Two dust hoods of thin sheet hang under the roof of a sanding machine. This part joins a hood's open top to the roof and lets the air through.

- Datum: midway between the hood's two round roof openings, each 97.6 mm in diameter, at x = ±85 mm. y points to the rear.
- Hood A's top covers x = ±146, y = -62 to 64 mm. Hood B's covers x = ±136, y = -53 to 72 mm. Their sheets are 1.2 mm thick.
- At hood A a roof rail stands 66.2 mm in front of the datum.
- Each hood weighs about 9 kg and hangs from this joint.
- Air: 3,000 m³/h through the four openings of both hoods, laden with wood dust.
- The joint must not leak.
- One per hood, 300 a year.

Both hoods have the same openings but different tops, so I make one flange that fits either. It is a flat plate of 1.9 mm DC01, laser-cut, that lies against the roof. The hood's thin sheets are welded to its underside, and its rim is welded to the roof.

- **Outline.** It is 324 mm wide, and reaches 65 mm forward and 83 mm back. The front edge clears the rail at hood A by 1.2 mm and still leaves a 3 mm rim there. Every other rim, on both hoods, is at least 11 mm.
- **Holes.** Two holes of 97.6 mm match the roof's, so no edge stands in the dusty air. Each carries 750 m³/h: 0.208 / 0.00748 = 28 m/s. They lie just inside the smaller hood, with about 1 mm left at its ends.

The part in CadQuery (millimetres):

```python
"""Hood flange. A hood's top: it lies against the roof, and its rim stands out round the sheets."""

import cadquery as cq

STOUT = 1.9
T4 = 101.6
SIDES = (-1, 1)
HOOD_FLANGE_HALF = 162
HOOD_FLANGE_YS = (-65, 83)
OUTLET_X = 85
OUTLET_D = T4

near, far = HOOD_FLANGE_YS
result = (
    cq.Workplane("XY")
    .center(0, (near + far) / 2)
    .rect(2 * HOOD_FLANGE_HALF, far - near)
    .extrude(STOUT)
    .edges("|Z")
    .fillet(3)
    .cut(
        cq.Workplane("XY")
        .pushPoints([(s * OUTLET_X, 0) for s in SIDES])
        .circle((OUTLET_D - 4) / 2)
        .extrude(STOUT)
    )
)
```
